Four of these carry a small toy ambulance over tables and hard floors, so 400,000 are needed a year. Each turns in a greased plastic bearing: a 6.45 mm bore, 3.7 mm long, in a boss 10.4 mm across. A 2.6 x 8 mm screw with an 8 mm washer comes from the bearing's inner end to keep the wheel on. Measured from the bearing's outer end, the wheel arch has its floor 2.5 mm inward and a radius of 17.7 mm, and the toy's width limit, 96 mm over both sides, lies 7.6 mm outward. The toy's lowest point is 15.2 mm below the wheel's axis and must clear the floor. When a child leans on the toy, one wheel may carry 68 N; a child may also pull at its rim with 90 N.

The radius has to lie between 15.2 mm, where the toy grounds, and 17.7 mm, where the tyre rubs. I take 17 mm, which leaves 1.8 mm under the toy and 0.7 mm in the arch.

A steel axle would be one more piece, four times per toy. Instead a 6.2 mm stub axle is moulded on the wheel. At 68 N its bearing pressure averages 68 / (6.2 x 3.7) = 3 MPa, and is several times that at the outer end, because the tyre overhangs the bearing. Greased ABS should take that at hand speed, but it is to be tested. The screw's washer seats on the end of the stub, not on the bearing. Shoulder and end are 4.0 mm apart, so the wheel keeps 0.3 mm of end play however hard the screw is driven.

The wheel is an ABS injection moulding, 9 mm wide. At 10.1 mm its face would reach 8.3 mm outward of the bearing's outer end when the end play is taken up, which is 0.7 mm past the toy's width limit on each side. At 9 mm it reaches 7.2 mm, which leaves 0.4 mm for moulding tolerances and for play in the parts that carry the bearing. The wheel is hollow from behind with walls of 2.3 mm, which avoids sinks in the tread. Five spokes lie in a dished face round a closed cap, so no screw shows. The core forms the stub without a seam.

The part in CadQuery (millimetres):

```python
"""Wheel. z runs outward along its axis from the tyre's back, which lies 1.9 mm inward of the bearing's outer end.

WHEEL_BACK, BEARING_FROM, BEARING_X and AXLE_X are measured from the toy's middle.
"""

import math
import cadquery as cq

DRAFT = 0.6
WHEEL_LENGTH = 8
WHEEL_PILOT = 2.05
WHEEL_D, WHEEL_BACK, WHEEL_WIDE, TYRE_EDGE = 34, 38.5, 9, 3.6  # the width keeps the face inside the toy's 96 mm
DISH_RADIUS, DISH_Z, DISH_TURN, CAP_D, CAP_Z = 5.2, 4.7, 138, 8, 7.9
SPOKES = 5
SPOKE_ROOT = 2.4
SPOKE_END = 7
SPOKE_Z = 6.8
SPOKE_EDGE = 0.5
WHEEL_WALL = 2.3
AXLE_D = 6.2
END_PLAY = 0.15
BEARING_FROM = 36.7
BEARING_X = 40.4
AXLE_X = BEARING_FROM - END_PLAY
Z = cq.Vector(0, 0, 1)


def tan(degrees):
    return math.tan(math.radians(degrees))


def peg(at, way, d, length, angle=DRAFT):
    """A round boss that is d across at its start and narrows along way."""
    return cq.Workplane(obj=cq.Solid.makeCone(d / 2, d / 2 - length * tan(angle), length, cq.Vector(at), way))


def lead_in(at, way, d, size=0.3):
    """A chamfer at the mouth of a bore."""
    return peg(at, way, d + 2 * size, 2 * size, 45)


def pilot(at, way, d, depth):
    """The cored hole of a thread-forming screw."""
    mouth = d + depth * tan(DRAFT)
    return peg(at, way, mouth, depth).union(lead_in(at, way, mouth, 0.25))


def wheel_skin(inset=0):
    """The tyre and its dish, along z from the wheel's back."""
    rim = WHEEL_D / 2 - inset
    radius = TYRE_EDGE - inset
    tread = (rim - (WHEEL_WIDE - TYRE_EDGE) * tan(DRAFT), WHEEL_WIDE - TYRE_EDGE)

    def tyre(turn):
        a, b = math.radians(DRAFT), math.radians(DRAFT + turn)
        return (
            tread[0] + radius * (math.cos(b) - math.cos(a)),
            tread[1] + radius * (math.sin(b) - math.sin(a)),
        )

    x, z = tyre(DISH_TURN)
    slope = x + (DISH_Z - inset - z) / tan(90 + DRAFT + DISH_TURN)
    return (
        cq.Workplane("XZ")
        .moveTo(rim, 0)
        .lineTo(*tread)
        .threePointArc(tyre(DISH_TURN / 2), (x, z))
        .lineTo(slope, DISH_Z - inset)
        .lineTo(0, DISH_Z - inset)
        .lineTo(0, 0)
        .close()
        .revolve(360, (0, 0, 0), (0, 1, 0))
    )


shoulder, end_of_axle = BEARING_X + END_PLAY - WHEEL_BACK, AXLE_X - WHEEL_BACK

end = WHEEL_D / 2 - TYRE_EDGE - 1
envelope = (
    cq.Workplane("XZ")
    .polyline([(0, 0), (end, 0), (end, WHEEL_WIDE - 0.6), (DISH_RADIUS, SPOKE_Z), (0, SPOKE_Z)])
    .close()
    .revolve(360, (0, 0, 0), (0, 1, 0))
)
spoke = (
    cq.Workplane("XY", origin=(0, 0, DISH_Z - 0.5))
    .polyline([(3, -SPOKE_ROOT / 2), (end + 1, -SPOKE_END / 2), (end + 1, SPOKE_END / 2), (3, SPOKE_ROOT / 2)])
    .close()
    .extrude(6, taper=3)
    .intersect(envelope)
    # the long edges on top
    .edges()
    .filter(lambda e: e.BoundingBox().zmin > SPOKE_Z - 0.1 and abs(e.Center().y) > 0.5)
    .fillet(SPOKE_EDGE)
)

cap = peg((0, 0, DISH_Z - 0.5), Z, CAP_D + 0.2, CAP_Z - DISH_Z + 0.5, 2).edges(">Z").fillet(0.7)

wheel = wheel_skin()
for i in range(SPOKES):
    wheel = wheel.union(spoke.rotate((0, 0, 0), (0, 0, 1), i * 360 / SPOKES))
wheel = wheel.union(cap).cut(wheel_skin(WHEEL_WALL))
# The stub axle; a washer-head screw seats on its end, which sets the end play
wheel = (
    wheel.union(peg((0, 0, shoulder), Z, CAP_D + 1, DISH_Z - WHEEL_WALL / 2 - shoulder, -DRAFT))
    .union(peg((0, 0, shoulder), -Z, AXLE_D, shoulder - end_of_axle))
    .faces("<Z")
    .edges()
    .chamfer(0.3)
    .cut(pilot((0, 0, end_of_axle), Z, WHEEL_PILOT, WHEEL_LENGTH + 0.6))
)

result = wheel
```
